Two battery packs ride on the flat top plate of a drone's frame, beneath an electronics shelf. They need a seat that locates them and still lets each be changed quickly. Origin at the middle of the plate's top.

- Packs: 66 x 180 x 58 mm (x, y, z), 1.4 kg each, centred at x ±35.
- Each slides out sideways, along x, under the shelf.
- Four M3 posts at (±80, ±101) carry the shelf, whose underside is 65 mm above the posts' feet. The posts may stand on this part.
- Two 20 mm straps at y ±35 go round both packs and down through the plate just beyond x ±68.
- Four M3 button heads, 1.65 mm high, stand on the plate at (±74, ±86), in the packs' way out.
- Two power modules, 50 x 28 x 16 mm (x, y, z), stand on the plate, centred at (59, -122) and (-59, 122).
- A hard landing gives three times the weight: 41 N a pack in any direction.
- Outdoor temperatures, under a cover.
- 40 a year.

The straps hold the packs down, so the tray has only to place them and stop them shifting fore and aft. That suits a print in ASA, laid on its floor with no supports.

The floor is 2 mm thick and 136 mm wide, so the straps pass close beside it. Its top lies 0.35 mm above the screw heads on the plate, so the packs slide out over them. A stop 4 mm thick and 10 mm high stands across each end, 1 mm from the packs. A 3 mm rib keeps the packs apart. The sides stay open. There the stops flare outward by 3 mm over 16 mm, and the floor's edge slopes down 1.5 mm, so a pack finds its way in without being watched.

Four ears reach out to the shelf posts, which clamp the tray to the plate and save separate screws. The posts stand at y ±101, clear of packs that end at ±90. The ears end at y ±107, 1 mm short of the power modules. Four windows of 44 x 68 mm lighten the floor.

The part in CadQuery (millimetres):

```python
"""Battery tray."""

import math
import cadquery as cq

CLEAR = {2.5: 2.9, 3: 3.4, 4: 4.5}


def corners(x, y):
    return [(x, y), (-x, y), (-x, -y), (x, -y)]


SHELF_POSTS = corners(80, 101)  # the packs slide out sideways between them
PACK_SIZE, PACK_X = (66, 180, 58), 35
TRAY_T = 2
TRAY_LIP = 10
TRAY_STOP = 4
TRAY_HALF = PACK_X + PACK_SIZE[0] / 2
TRAY_EAR = 12
PACK_PLAY = 1
TRAY_RIB, TRAY_FLARE, TRAY_RAMP = 3, (16, 3), (6, 1.5)  # the lead-ins as length and rise

width, length, _ = PACK_SIZE
stop, (flare, rise) = length / 2 + PACK_PLAY, TRAY_FLARE
back = stop + TRAY_STOP + rise

windows = (
    cq.Workplane("XY")
    .rarray(2 * PACK_X, length / 2 - 4, 2, 2)
    .rect(width - 22, length / 2 - 22)
    .extrude(TRAY_T)
    .edges("|Z")
    .fillet(6)
)

# a ramp at each open side
ramps = (
    cq.Workplane("XZ")
    .polyline([(TRAY_HALF - TRAY_RAMP[0], TRAY_T), (TRAY_HALF, TRAY_T - TRAY_RAMP[1]), (TRAY_HALF, TRAY_T)])
    .close()
    .extrude(stop, both=True)
    .mirror("YZ", union=True)
)

# a rib between the packs and a flared stop at each end
lips = (
    cq.Workplane("XY", origin=(0, 0, TRAY_T))
    .polyline([(0, 0), (TRAY_RIB / 2, 0), (TRAY_RIB / 2, stop), (TRAY_HALF - flare, stop), (TRAY_HALF, stop + rise), (TRAY_HALF, back),
               (TRAY_HALF - flare, stop + TRAY_STOP), (0, stop + TRAY_STOP)])
    .close()
    .extrude(TRAY_LIP)
    .mirror("YZ", union=True)
    .mirror("XZ", union=True)
)

tray = (
    cq.Workplane("XY")
    .rect(2 * TRAY_HALF, 2 * back)
    .extrude(TRAY_T)
    .pushPoints([(x - math.copysign(TRAY_EAR, x), y) for x, y in SHELF_POSTS])
    .slot2D(3 * TRAY_EAR, TRAY_EAR)
    .extrude(TRAY_T)
    .pushPoints(SHELF_POSTS)
    .circle(CLEAR[3] / 2)
    .cutBlind(TRAY_T)
    .cut(windows)
    .cut(ramps)
    .union(lips)
)

result = tray
```
